An unmanned helicopter carries a battery on each flank. This part holds one of them. Datum: the middle of the battery's underside, x along the battery.

- Battery: 312 x 88 x 118 mm, 5.45 kg, flat underneath, all edges rounded to a radius of 5 mm.
- Two 6 mm thick arms support the part from below, at x = ±88. Each has M3 threads 35 mm outboard and 31 mm inboard of the middle.
- Two 20 mm straps go round battery and part together, at x = -28 and 63. On the other flank the part is turned half round, and they lie at 28 and -63.
- The frame stands 5.5 mm inboard of the battery.
- The battery is changed by lifting it no more than 25 mm and sliding it out lengthwise.
- A 3 g landing presses down with 160 N. The battery mustn't creep fore and aft or outward.
- 200 a year, outdoors.

The straps hold the battery down, so the part has to support it and stop it sliding. I cut it from 2 mm 5052 sheet, which bends well, and fold it on a brake.

A 36 mm wide tab turns up at each end, with 0.5 mm of play to the battery. The tabs rise 19 mm above the floor, so a lift of 25 mm clears them. Two ears on the outer edge, near the ends, stop outward movement and reach 50 mm above the floor. The inner edge stays open, and there the straps alone hold the battery.

The flat floor is 307 x 83 mm, a little smaller than the battery, which leaves room for the 3 mm bend radii. Four windows take out weight on both sides of each arm. The four screw holes are countersunk, because the battery lies directly on them.

The part works on both flanks when turned round, so there is one blank and one set of bends.

CAD program (CadQuery, mm):

```python
"""Battery tray. The frame lies toward +y. Two end stops and two outer ears turn up.
z = 0 is the tray's underside; the battery's underside, the brief's datum, lies at z = 2."""

import math
import cadquery as cq

CLEAR = {3: 3.4, 4: 4.5, 5: 5.5, 6: 6.6}
BATTERY = (312, 88, 118)
TRAY_T = 2
TRAY_R = 3
OUTRIGGER_XS = (-88, 88)

TRAY_SCREW_YS = (-35, 31)
TRAY_HALF, TRAY_SIDE, TRAY_END = BATTERY[0] / 2 - 2.5, BATTERY[1] / 2 - 2.5, (36, 21)
TRAY_HOLES = [(x, y) for x in OUTRIGGER_XS for y in TRAY_SCREW_YS]
TRAY_WINDOWS, TRAY_WINDOW_R = [(x0, x1, -31, 27) for x0, x1 in ((-139, -96), (-80, -5), (5, 80), (96, 139))], 6
TRAY_EAR = [(118, TRAY_T + TRAY_R), (TRAY_HALF, TRAY_T + TRAY_R), (TRAY_HALF, 9), (188, 9), (188, 15), (160, 52), (150, 52), (118, 16)]

outer = TRAY_R + TRAY_T


def flange(plane, edge, height, length):
    """Sheet that bends up from the tray's edge to a height; the plane's x points outward."""
    s = math.sqrt(0.5)
    return (
        cq.Workplane(plane)
        .moveTo(edge, 0)
        .threePointArc((edge + outer * s, outer - outer * s), (edge + outer, outer))
        .lineTo(edge + outer, height)
        .lineTo(edge + TRAY_R, height)
        .lineTo(edge + TRAY_R, outer)
        .threePointArc((edge + TRAY_R * s, outer - TRAY_R * s), (edge, TRAY_T))
        .close()
        .extrude(length)
    )


tray = cq.Workplane("XY").box(2 * TRAY_HALF, 2 * TRAY_SIDE, TRAY_T, centered=(True, True, False))
for x0, x1, y0, y1 in TRAY_WINDOWS:
    tray = tray.cut(
        cq.Workplane("XY")
        .box(x1 - x0, y1 - y0, TRAY_T, centered=False)
        .edges("|Z")
        .fillet(TRAY_WINDOW_R)
        .translate((x0, y0, 0))
    )
tray = (
    tray.faces(">Z")
    .workplane(origin=(0, 0, TRAY_T))
    .pushPoints(TRAY_HOLES)
    .cskHole(CLEAR[3], 2 * CLEAR[3], 90)
)

end_stop = flange(
    cq.Plane(origin=(0, TRAY_END[0] / 2, 0), xDir=(1, 0, 0), normal=(0, -1, 0)),
    TRAY_HALF, TRAY_END[1], TRAY_END[0],
)
ear_bend = flange(
    cq.Plane(origin=(TRAY_HALF, 0, 0), xDir=(0, -1, 0), normal=(-1, 0, 0)),
    TRAY_SIDE, TRAY_EAR[2][1], TRAY_HALF - TRAY_EAR[0][0],
)
ear = (
    cq.Workplane("XZ", origin=(0, -(TRAY_SIDE + TRAY_R), 0))
    .polyline(TRAY_EAR)
    .close()
    .extrude(TRAY_T)
    .union(ear_bend)
)
for piece in (end_stop, ear):
    tray = tray.union(piece).union(piece.mirror("YZ"))

result = tray
```
